You're designing one prong of a robot's fork that slides under the floor of a luggage box and lifts it. Distances are along the prong from the centre of the robot's tool face, whose axis is tilted 30° to it.

It turns 90° in two 25 mm bushes, which line the ends of a holder, from 88.5 to 110 and from 150 to 171.5, and must not pull forward out of them. Behind, an air actuator's 15 mm shaft reaches to 44 and turns it with 3 N m through a 4 mm cross pin at 34, loose in a 4.2 mm hole in the shaft; that shaft must carry no bending. The box's front starts at 175, with a keyhole: a round hole of 32 mm, and across it a slot 70 mm wide, from 20 mm below the hole's centre to 7 mm above, which lets the latch pin through when it is level. An 8 mm cross pin at 187 hooks behind it, upright when latched. The box's closed back is at 953, and its floor wants support for at least 600 mm. A rib under the floor at 485 has a slot 32 mm wide that reaches equally low. The prong goes in 5 mm below the floor, and so 5 mm below the hole's centre, and then lifts.

One prong carries 182 N, centred at 565. It finds its hole with a few millimetres of error, thousands of times a year. Two per robot, 1,200 a year.

The prong must be stiff, slim and hard-wearing, so it is a steel tube: 42CrMo4, 25 mm outside on a 14 mm bore, 808 mm long. It ends at 830, well short of the box's back.

The weakest section is at the latch pin, whose upright hole takes away the top and bottom of the tube. There 182 N × 378 mm = 69 N m on about 735 mm³ gives 94 MPa, which leaves ample room for jolts. The end droops about 2 mm.

The last 10 mm are turned down to 20 mm, so the tip enters with 5 mm to spare below and 6 mm at the sides. The full 25 mm behind it has only 2.5 and 3.5 mm. With a step between them, chamfered by 1.2 mm, a prong that comes over 3.7 mm too low would get its tip in and then butt against the box, so a cone joins them, from 25 mm at 805 to 20 mm at 820. A prong over 2.5 mm too low rides up the cone onto the slot's edge and rubs there, and prong and arm must spring by the excess. That is at most 3.7 mm, as the tip, which has a chamfer of 1.2 mm too, itself butts when it comes over 6.2 mm too low. Once the prong is nearly home, the edge lies just ahead of the front bush, and the arm alone must give. A journal of 24.96 mm is ground for the bushes, and the rest is hard chromed against wear from the box.

At the rear the bore opens to 15.5 mm, so the actuator's shaft floats and carries no bending. A groove behind the rear bush takes a circlip against forward pull. A second groove, 23.9 mm across from 171.6 to 172.9, takes one ahead of the front bush against a push backward, which nothing but the cross pin would stop otherwise; this circlip goes on from the rear, before the prong enters its bushes. The front groove's section sees 60 MPa, less than the one at the latch pin. Each circlip needs 0.2 mm before it bears, but in a round hole the pin has only 0.1 mm of play along the shaft, and would still take the thrust first. The actuator's designer is therefore asked to make the shaft's pin hole a slot, 4.2 mm wide and 5 mm long along the prong, which gives the pin 0.5 mm each way. Both pin holes are reamed for a press fit.

The part in build123d (millimetres):

```python
"""Tine."""

import math
from functools import cache
from typing import NamedTuple
from build123d import *

AXES = {"X": Plane.YZ, "Y": Plane.ZX, "Z": Plane.XY}
CENTRE = [(0, 0)]
PLAY = 0.04
PRESS = 0.02
LEAD_IN = 0.5
RAMP_L, RAMP_ANGLE = 2.5, 30
REAM_SHORT = 0.6
PITCH = {3: 0.5, 4: 0.7, 5: 0.8, 6: 1, 8: 1.25, 10: 1.5, 12: 1.75, 14: 1, 16: 2, 20: 2.5}  # M14 is fine
CIRCLIPS = {12: (11.5, 17, 1), 25: (23.9, 31, 1.2), 30: (28.6, 37, 1.5)}  # DIN 471: groove, outside, thickness
BACKLASH = 0.15


class Cut(NamedTuple):
    """A machined feature along an axis, from top to floor: face, pocket, seat, relief, counterbore, drill, ream or tap.
    size is a diameter, or (length, width, corner radius); cored is the hole that is there before;
    fine is the pitch of a fine thread; ramped is for a seat that an O-ring enters; turn swings a pocket about its spot."""
    name: str
    kind: str
    axis: str
    spots: list
    size: object
    top: float
    floor: float
    cored: float = 0
    fine: float = 0
    ramped: bool = False
    turn: float = 0

    @property
    def pitch(self):
        return self.fine or PITCH[self.size]

    @property
    def lead_in(self):
        """Depth and angle of a seat's chamfer."""
        return (RAMP_L, RAMP_ANGLE) if self.ramped else (LEAD_IN, 45)


class Turned(NamedTuple):
    """A turned shape along z: steps, grooves and recesses in the bore as (diameter, from, to), and the chamfer on each outer corner."""
    outer: list
    inner: list = []
    grooves: list = []
    chamfer: float = 0.5
    recesses: list = []


def clip_groove(shaft, face, way):
    """The groove of a circlip that bears on a face and lies toward way from it."""
    d, _, thick = CIRCLIPS[shaft]
    return (d, *sorted((face, face + way * (thick + 0.1))))


TINE_D = 25
HOLDER_X, HOLDER_L = 90, 80
TINE_START, TINE_END, TINE_PIN_X, LATCH_X = 22, 830, 34, 187
TINE_BORE, VANE_SHAFT = 14, 15
TINE_SOCKET = VANE_SHAFT + 0.5
TINE_CLIP_X = HOLDER_X - 1.6  # a circlip behind the rear bush takes the pull on the box
FRONT_CLIP_X = HOLDER_X + HOLDER_L + 1.6  # and one ahead of the front bush takes a push backward
# The gap between the last two steps is a cone, which leads the full diameter into the box.
TINE = Turned([(TINE_D - PLAY, TINE_START, 174), (TINE_D, 174, TINE_END - 25), (20, TINE_END - 10, TINE_END)], [(TINE_SOCKET, TINE_START, 47), (TINE_BORE, 47, TINE_END)],
              [clip_groove(TINE_D, TINE_CLIP_X, -1), clip_groove(TINE_D, FRONT_CLIP_X, 1)], 1.2)
TINE_CUTS = [Cut("drive pin", "ream", "Y", [(TINE_PIN_X, 0)], 4 - PRESS, -13, 14), Cut("latch pin", "ream", "Y", [(LATCH_X, 0)], 8 - PRESS, -13, 14)]


def on(axis, level, spot=(0, 0), way=1, turn=0):
    """The place of a piece whose z lies along an axis (against it, if way is -1)."""
    return AXES[axis].location * Pos(*spot, level) * Rot(0 if way > 0 else 180, 0, 0) * Rot(0, 0, turn)


def outline(size, spots=CENTRE, turn=0):
    """Circles of a diameter, or rectangles of (length, width, corner radius), at some spots."""
    with BuildSketch() as sketch:
        with Locations(*[Pos(*spot) * Rot(0, 0, turn) for spot in spots]):
            if not isinstance(size, tuple):
                Circle(size / 2)
            elif size[2] * 2 > min(size[:2]) - 0.1:
                SlotOverall(max(size[:2]), min(size[:2]), rotation=90 * (size[1] > size[0]))
            elif size[2]:
                RectangleRounded(*size)
            else:
                Rectangle(*size[:2])
    return sketch.sketch


def polygon(corners, radius=0):
    area = sum(a[0] * b[1] - a[1] * b[0] for a, b in zip(corners, [*corners[1:], corners[0]]))
    with BuildSketch() as sketch:
        Polygon(*(corners if area > 0 else corners[::-1]), align=None)
        if radius:
            fillet(sketch.vertices(), radius)
    return sketch.sketch


def span(u0, u1, v0, v1, radius=0):
    return outline((abs(u1 - u0), abs(v1 - v0), radius), [((u0 + u1) / 2, (v0 + v1) / 2)])


def prism(sketch, start, end, axis="Z", taper=0, edge=0):
    """A sketch extruded along an axis from start to end, with draft, and with the far edge rounded."""
    plane, way = AXES[axis].offset(start), math.copysign(1, end - start)
    faces = [face if face.normal_at().dot(plane.z_dir) * way > 0 else -face for face in (plane * sketch).faces()]
    with BuildPart() as feature:
        extrude(faces, abs(end - start), taper=taper)
        if edge:
            fillet(feature.edges().group_by(Axis(plane.origin, plane.z_dir * way))[-1], edge)
    return feature.part


def pad(sketch, start, end, axis="Z", taper=0, edge=0, mode=Mode.ADD):
    add(prism(sketch, start, end, axis, taper, edge), mode=mode)


def pocket(sketch, start, end, axis="Z", taper=0, edge=0):
    pad(sketch, start, end, axis, taper, edge, Mode.SUBTRACT)


def revolved(profile, axis="Z", spot=(0, 0)):
    """Corners (radius, height) revolved about an axis through a spot."""
    with BuildPart() as feature:
        revolve(Plane.XZ * polygon(profile), Axis.Z)
    return on(axis, 0, spot) * feature.part


def spin(profile, axis="Z", spot=(0, 0), mode=Mode.ADD):
    add(revolved(profile, axis, spot), mode=mode)


def stepped(steps, chamfer=0.0, side=1):
    """Corners (radius, height) along steps, with a cone across a gap between two; side is 1 for a shaft and -1 for a bore."""
    corners = []
    for k, (d, start, end) in enumerate(steps):
        for z, way, other in ((start, 1, k - 1), (end, -1, k + 1)):
            rise = side * (d - steps[other][0]) / 2 if 0 <= other < len(steps) else math.inf
            c = chamfer if rise > chamfer + 0.3 and (rise == math.inf or z in steps[other][1:]) else 0
            corners += [(d / 2 - side * c, z), (d / 2, z + way * c)][::way] if c else [(d / 2, z)]
    return corners


def rounds(*steps, mode=Mode.ADD):
    spin([(0, steps[0][1]), *stepped(steps), (0, steps[-1][2])], mode=mode)


def turn(shape):
    """Adds a turned shape with its bore and grooves."""
    start, end = shape.outer[0][1], shape.outer[-1][2]
    spin([(0, start), *stepped(shape.outer, shape.chamfer), (0, end)])
    if shape.inner and (shape.inner[0][1], shape.inner[-1][2]) != (start, end):
        rounds(*shape.inner, mode=Mode.SUBTRACT)
    elif shape.inner:
        spin([(0, start), *stepped(shape.inner, shape.chamfer, -1), (0, end)], mode=Mode.SUBTRACT)
    for d, z0, z1 in shape.grooves:
        pocket(outline(2 * d) - outline(d), z0, z1)
    for d, z0, z1 in shape.recesses:
        pocket(outline(d), z0, z1)


def drilled_floor(cut):
    """Where the full diameter of the drill ends under a tapped or reamed hole."""
    return cut.floor + math.copysign(2 * cut.pitch if cut.kind == "tap" else REAM_SHORT, cut.floor - cut.top)


def pilot_drill(cut):
    return round(cut.size + 0.001 - (cut.pitch if cut.kind == "tap" else 0.2 if cut.size < 13 else 0.5), 1)


def machine(cuts, frame=Location()):
    """Takes the machined features off the part in hand; each seat gets its lead-in."""
    chips = []
    for cut in cuts:
        if cut.kind in ("relief", "boss"):
            chips.append(prism(outline(cut.size, cut.spots) - outline(cut.cored, cut.spots), cut.top, cut.floor, cut.axis))
        elif cut.kind in ("seat", "tap", "ream"):
            r, (depth, angle) = cut.size / 2, cut.lead_in
            if cut.kind == "seat":
                wall = [(r + depth * math.tan(math.radians(angle)), cut.top), (r, cut.top + math.copysign(depth, cut.floor - cut.top)), (r, cut.floor)]
            else:
                wall = stepped([(cut.size, cut.top, cut.floor), (pilot_drill(cut), cut.floor, drilled_floor(cut))])
            hole = revolved([(0, cut.top), *wall, (0, wall[-1][1])])
            chips += [on(cut.axis, 0, spot) * hole for spot in cut.spots]
        else:
            chips.append(prism(outline(cut.size, cut.spots, cut.turn), cut.top, cut.floor, cut.axis))
    if chips:
        add([frame * chip for chip in chips], mode=Mode.SUBTRACT)


def flank(module, teeth, radius):
    """Half the angle that a 20 degree involute tooth fills at a radius."""
    pressure, pitch_r = math.radians(20), module * teeth / 2
    roll = math.acos(min(1, pitch_r * math.cos(pressure) / radius))
    return (math.pi * module - BACKLASH) / 4 / pitch_r + math.tan(pressure) - pressure - math.tan(roll) + roll


def cut_teeth(gear):
    """Cuts spur teeth into the blank in hand; one gap lies on the x axis."""
    pitch_r, step = gear.module * gear.teeth / 2, 360 / gear.teeth
    root, tip = pitch_r - 1.25 * gear.module, pitch_r + gear.module + 0.1
    radii = (root + (0.2 if gear.teeth > 40 else 0.35) * gear.module, pitch_r, tip)
    side = [Vector(r, 0).rotate(Axis.Z, step / 2 - math.degrees(flank(gear.module, gear.teeth, r))) for r in radii]
    other = [Vector(p.X, -p.Y) for p in side[::-1]]
    pitch = [Edge.make_three_point_arc(*arc) for arc in (other, (other[2], (root, 0), side[0]), side)] + [Edge.make_line(side[2], other[0].rotate(Axis.Z, step))]
    teeth = Wire([edge.rotate(Axis.Z, k * step) for k in range(gear.teeth) for edge in pitch])
    pocket(Face(Wire.make_circle(tip + 1), [teeth]), gear.start, gear.end)


def turned(shape, cuts=(), teeth=None, key=None):
    """A turned piece with its teeth, broached keyway and milled features."""
    with BuildPart() as part:
        turn(shape)
        if key:
            pocket(span(0, key[1], -key[0] / 2, key[0] / 2), shape.outer[0][1], shape.outer[-1][2])
        machine(cuts)
        if teeth:
            cut_teeth(teeth)
    return part.part


@cache
def make_tine():
    return turned(TINE, TINE_CUTS)


result = make_tine()
```
